A lander's steel ballast hangs from one vertical M12 rod, and this part joins ballast to rod. Four are made a year, and each is left on the seabed, so it should be cheap. Heights are from the ballast's flat top plate, mild steel of 200 mm diameter with a 13 mm hole on the rod's axis.

- The rod comes from above and ends at 34 mm.
- A spring set, 34 mm across and 13.5 high, and then a nut, 26 mm across and 13.8 high, go on to the rod's end from the side. The nut is tightened with a spanner, in full view.
- The springs press up on the part with 2 kN, through a circle of 25 mm. A crane snatch raises this to 2.84 kN.
- A 6 mm rubber washer and a second nut rest on top. Other gear begins at 109 mm.

The nut needs a roof to pull against and open sides to reach it through. A slice of box section gives both without a bend or a second weld joint, and S235 welds straight to the ballast.

I saw 90 mm from 100 × 80 × 6 box. The roof's underside is 74 mm up, 40 above the rod's end, so springs and nut fit on the thread with some to spare. Below the rod's end 28 mm stay free, and each piece passes under it.

Taken as a simple beam, the roof sees 2,840 × 94/4 = 66,700 N mm. Beside the hole its modulus is 74 × 6²/6 = 444 mm³, which gives 150 MPa against 235.

The hole is 16 mm, so the M12 rod has 2 mm all round for welding errors, and the 25 mm spring still bears on its rim. It is drilled through both walls; the lower one drains into the plate's hole.

CAD program (build123d, mm):

```python
"""Stirrup. Takes the rod above the ballast's top plate. Both ends are open, so that the nut and its springs are seen and reached from the side.
z = 0 is the box's mid-height, 40 above the plate."""

from build123d import *

STEEL_T = 6
STIRRUP_W, STIRRUP_H, STIRRUP_L, STIRRUP_CORNER, STIRRUP_HOLE = 100, 80, 90, 12, 16  # box section on the ballast's top plate

with BuildPart() as stirrup:
    with BuildSketch(Plane.XZ):
        RectangleRounded(STIRRUP_W, STIRRUP_H, STIRRUP_CORNER)
        RectangleRounded(STIRRUP_W - 2 * STEEL_T, STIRRUP_H - 2 * STEEL_T, STIRRUP_CORNER - STEEL_T, mode=Mode.SUBTRACT)
    extrude(amount=STIRRUP_L / 2, both=True)
    Hole(STIRRUP_HOLE / 2)

result = stirrup.part
```
